Each end of a gripper's air cylinder needs a plug that seals 8 bar, guides the piston's tail and stops its outward stroke. Taking the body's end face as datum, the plug sits in a 13 mm bore that reaches 3.7 mm inward, and a cap with a recess 13.1 mm wide backs it up 2.8 mm outward. The piston's hollow steel tail, 9.45 mm outside, ends 0.7 mm inward when closed and must stop 1.8 mm outward, where it lands with up to 56 N; a 7 mm spring inside it presses on the same floor with 22 to 34 N. Air enters by a 1.5 mm hole centred 3.2 mm inward, which must stay mostly open; the tail slides without further oiling, and 2,400 plugs are needed a year.

The plug is a bearing as well as a stopper, so I turn it from acetal, which lets the steel tail run on it without oil and softens the landing.

It is 5.6 mm long and reaches 2.8 mm into the body, so it covers only the edge of the air hole. The pocket is 9.5 mm wide, which gives the tail 0.05 mm of play, and 4.6 mm deep, which puts its floor at the required stop. The tail is still 2.1 mm inside the pocket when closed.

The floor is only 1 mm thick, because the cap lies flat behind it and takes the load. The spring holds the plug against the cap, so it needs no fastening of its own.

Outside, 12.97 mm slides into the 13 mm bore. A groove with an 11.5 mm root takes an O-ring of 1 mm cord, squeezed by a quarter, and leaves a 1 mm wall to the pocket.

The model, in CadQuery:

```python
"""Bore plug, along z from its inner face, which lies 2.8 mm inside the body's end face; z points outward.

PISTON_X and PLUG_X count from the middle of the body to the inner faces of piston and plug.
"""

import cadquery as cq

LEAD_IN = 0.3
STROKE = 2.5  # each jaw
BORE = 12
SLIP = 0.03
PLUG_SEAT_D = 13
PISTON_X = 4.5
PISTON_L = 15
SKIRT_BORE, SKIRT_L = 9.5, 5.3
PLUG_X, PLUG_D, PLUG_FLOOR_T = 22.7, PLUG_SEAT_D - SLIP, 1
PLUG_POCKET = PISTON_X + PISTON_L + SKIRT_L + STROKE - PLUG_X  # its floor is the open stop
PLUG_L = PLUG_POCKET + PLUG_FLOOR_T
PLUG_RING_BORE = 11.5
PLUG_GROOVE_W = 1.4
PLUG_RING_Z = 1.6


def ring_groove(root_d, width, z):
    """The cutter for a turned groove whose middle lies at z."""
    return cq.Workplane("XY").workplane(offset=z - width / 2).circle(BORE).circle(root_d / 2).extrude(width)


plug = (
    cq.Workplane("XY")
    .circle(PLUG_D / 2)
    .extrude(PLUG_L)
    .cut(cq.Workplane("XY").circle(SKIRT_BORE / 2).extrude(PLUG_POCKET))
    .faces("<Z or >Z")
    .edges()
    .chamfer(LEAD_IN)
    .cut(ring_groove(PLUG_RING_BORE, PLUG_GROOVE_W, PLUG_RING_Z))
)

result = plug
```
